Each of two limit switches in a transfer switch is screwed to a steel bridge that is earthed, while its solder tabs carry 230 V. This piece lies between switch and bridge and must keep at least 4.5 mm of air between tabs and steel.

Datum: the first screw's centre; u outward, v along the switch.
- Screws: M2, at v 0 and 9.5 mm.
- Switch: u -7.3 to 2.9, v -5.1 to 14.7 mm.
- Tabs: 0.5 mm thick, out to u 6.2, at v -3.5, 5.3 and 12.6 mm. Their undersides are 2 mm above the switch's base.
- Bridge: its edge is at u 2.45 mm and runs on past both ends of the switch.
- Cover: wall at u 6.8 mm. A wire about 2 mm thick goes down beside each tab, inside that wall.
- Room under the switch: 2 mm.

Dry cabinet. 60,000 a year, two per product.

The tabs stand only 2 mm above the switch's base, so the air path has to be led round an edge. Vulcanised fibre insulates, stays firm under a screw and die-cuts cleanly from sheet; the dry cabinet suits it, as it takes up moisture.

The piece is 12 x 24.1 mm and 1 mm thick. It reaches 2.55 mm past the bridge's edge, which makes the path 2 + 1 + 2.55 = 5.5 mm. At the ends it runs 4 mm beyond the outer tabs, for about 5.3 mm.

That overhang leaves 1.8 mm to the cover, too little for a 2 mm wire. Half-round notches, 3 mm across, therefore let the wires down. They sit 3.7 mm along from each tab, so the path through a notch is about as long as over the plain edge. The last one takes off a corner.

The screw holes are 3 mm, loose on M2; the 0.5 mm of shift still leaves over 4.5 mm.

The model, in CadQuery:

```python
"""Insulator. x runs along u and y along v, but the first screw's centre is at x 25.8, y -15.8; z = 0 is the face on the bridge."""

import cadquery as cq

LIMIT_X = 25.8
LIMIT_HOLES = (-15.8, -6.3)
INSULATOR = 1  # under each switch: 5.5 of air from its tabs to the bridge
LIMIT_TABS = (-19.3, -10.5, -3.2)
TAB_NOTCH, TAB_OFFSET = 3, 3.7  # in the insulator's edge, beside each tab, so that the tab keeps its 5.5 of air


def rect(x0, x1, y0, y1):
    return cq.Workplane("XY").moveTo((x0 + x1) / 2, (y0 + y1) / 2).rect(abs(x1 - x0), abs(y1 - y0))


def discs(d, *centres):
    return cq.Workplane("XY").pushPoints(centres).circle(d / 2)


def limit_screws():
    return [(LIMIT_X, y) for y in LIMIT_HOLES]


insulator = (
    rect(LIMIT_X - 7, LIMIT_X + 5, LIMIT_TABS[0] - 4, LIMIT_TABS[2] + 4)
    .extrude(INSULATOR)
    .edges("|Z")
    .fillet(1)
    .cut(discs(3, *limit_screws()).extrude(INSULATOR))
    .cut(discs(TAB_NOTCH, *[(LIMIT_X + 5, y + TAB_OFFSET) for y in LIMIT_TABS]).extrude(INSULATOR))
)

result = insulator
```
